- Two flippers swing together on one axis behind a robot. A bridge in two overlapping halves ties them; this is the lower half, and it carries an upright stop fin.
- Datum: the pivot axis at the robot's middle. u runs out along the flippers, v up, y toward this half's flipper.
- Flipper plate: inner face at y = 180, with captive M4 nuts at v = 15, u = 112, 140 and 196. The tip axle's screw and its 10 mm washer stand on this face at v = 0, and can be set from u = 166 to 181.
- Fin: stands on v = 31 at y = 72, with M3 threads in its foot at u = 118, 147 and 176.
- Other half: its edge is at y = -56 and its underside at v = 36, on 5 mm spacers, with M4 bolts at y = -68, u = 112, 155 and 198.
- The fin may be pushed along u with 270 N, 46 mm above its foot.
- Knocks from rubble. The flippers' spacing varies by a few tenths. 5 a year.

Five a year suit a laser-cut, bent sheet. I use 5052 because it bends without cracking at an inner radius of one thickness. It is tumbled and painted.

The fin's push twists the sheet with 270 × 46 = 12.4 N m. About 70% goes to the near flipper, as the far one is 252 mm away. Over a width of 110 mm, a 3 mm sheet sees 3 × 8,700 / (110 × 3²) = 26 MPa and twists about 2°. At 2 mm the twist would be 7°, so 3 mm it is.

One leg bends down against the flipper plate and takes the three M4 screws. The flat part runs past the middle to y = -80, which gives a 24 mm overlap with the other half. The 4.5 mm holes there let the halves shift by a few tenths to suit the real spacing. A 40 mm hand hole lies near the middle.

The part in build123d (millimetres):

```python
"""Lower rear bridge, drawn face down: x is u, y points away from its flipper, and z runs down from v = 31."""

from collections import namedtuple
from build123d import *

INNER_Y = 180
BRIDGE_T = 3
BRIDGE_V = 31
BRIDGE_U, BRIDGE_END = 100, 210  # the sheet's edges along u
BRIDGE_SCREWS = [(112, 15), (140, 15), (196, 15)]
BRIDGE_LAP = (56, 80)
LAP_SCREWS = [(u, sum(BRIDGE_LAP) / 2) for u in (112, 155, 198)]
BRIDGE_HAND_HOLE, BRIDGE_HAND_HOLE_D = (160, 12), 40
FIN_Y = -72
FIN_SCREWS = [(u, FIN_Y) for u in (118, 147, 176)]
PITCH = {2: 0.4, 2.5: 0.45, 3: 0.5, 4: 0.7, 5: 0.8, 6: 1}  # ISO 261
CLEARANCE = {2: 2.4, 2.5: 2.9, 3: 3.4, 4: 4.5, 5: 5.5, 6: 6.6}  # ISO 273
CAP_HEAD = {2: (3.8, 1.5), 2.5: (4.5, 2), 3: (5.5, 2.5), 4: (7, 3), 5: (8.5, 4), 6: (10, 5)}  # ISO 4762: across, key
SUNK_HEAD = 2.24  # ISO 10642, in diameters
PZ = (0, 0, 1)
ORIGIN = (0, 0, 0)
CUT = Mode.SUBTRACT
STANDING = (Align.CENTER, Align.CENTER, Align.MIN)
Drilled = namedtuple("Drilled", "kind at way d depth through sink counterbore", defaults=(True, 0, None))


def at(point=ORIGIN, z=PZ, x=None):
    """A place: where the origin lies, and where z and x point."""
    return Location(Plane(point, x_dir=x, z_dir=z))


def level(points, z):
    return [(x, y, z) for x, y in points]


def clear(points, way, size, depth, sunk=False, counterbore=0):
    recess = (CAP_HEAD[size][0] + 0.5, counterbore) if counterbore else None
    return [Drilled("clear", point, way, CLEARANCE[size], depth, True, SUNK_HEAD * size * sunk, recess) for point in points]


def block(xs, ys, zs, mode=Mode.ADD):
    with Locations((min(xs), min(ys), min(zs))):
        Box(abs(xs[1] - xs[0]), abs(ys[1] - ys[0]), abs(zs[1] - zs[0]), align=Align.MIN, mode=mode)


def rod(point, way, d, length, mode=Mode.ADD):
    with Locations(at(point, way)):
        Cylinder(d / 2, length, align=STANDING, mode=mode)


def cone(point, way, d, end_d, length, mode=Mode.ADD):
    with Locations(at(point, way)):
        Cone(d / 2, end_d / 2, length, align=STANDING, mode=mode)


def drill(holes):
    for hole in holes:
        rod(hole.at, hole.way, hole.d, hole.depth, CUT)
        if hole.sink:
            cone(hole.at, hole.way, hole.sink, hole.d, (hole.sink - hole.d) / 2, CUT)
        if hole.counterbore:
            rod(hole.at, hole.way, *hole.counterbore, CUT)
        if hole.kind == "tap" and not hole.through:  # the tap drill runs three pitches further
            rod(hole.at, hole.way, hole.d - PITCH[hole.d], hole.depth + 3 * PITCH[hole.d], CUT)


def flange(start, end, t, leg, angle=90):
    """Bends a straight leg up from the edge start-end of a sheet that lies to its left; the inner radius is one thickness."""
    along = Vector(*end) - Vector(*start)
    out = along.normalized().cross(Vector(PZ))
    arc = lambda radius, turn: Vector(0, 2 * t) + Vector(*polar(radius, turn - 90))
    run = Vector(*polar(leg, angle))
    with BuildSketch(Plane(Vector(*end), x_dir=out, z_dir=-along)) as section:
        with BuildLine():
            for radius in (t, 2 * t):
                ThreePointArc(arc(radius, 0), arc(radius, angle / 2), arc(radius, angle))
            Line(arc(t, 0), arc(2 * t, 0))
            Polyline(arc(t, angle), arc(t, angle) + run, arc(2 * t, angle) + run, arc(2 * t, angle))
        make_face()
    extrude(section.sketch, amount=along.length, dir=-along)


BRIDGE_EDGE = INNER_Y - 2 * BRIDGE_T  # where a bridge's end begins to bend


def bridge_end(side, top_v):
    """The leg by which a bridge is screwed to an inner flipper plate. Bridges are drawn face down."""
    near, far = (BRIDGE_U, side * BRIDGE_EDGE), (BRIDGE_END, side * BRIDGE_EDGE)
    flange(*((far, near) if side > 0 else (near, far)), BRIDGE_T, top_v - 8 - 2 * BRIDGE_T)
    drill(clear([(u, side * INNER_Y, top_v - v) for u, v in BRIDGE_SCREWS], (0, -side, 0), 4, BRIDGE_T))


with BuildPart() as bridge:
    block((BRIDGE_U, BRIDGE_END), (-BRIDGE_EDGE, BRIDGE_LAP[1]), (0, BRIDGE_T))
    bridge_end(-1, BRIDGE_V)
    rod((*BRIDGE_HAND_HOLE, 0), PZ, BRIDGE_HAND_HOLE_D, BRIDGE_T, CUT)
    drill(clear(level(LAP_SCREWS, 0), PZ, 4, BRIDGE_T) + clear(level(FIN_SCREWS, 0), PZ, 3, BRIDGE_T))

result = bridge.part
```
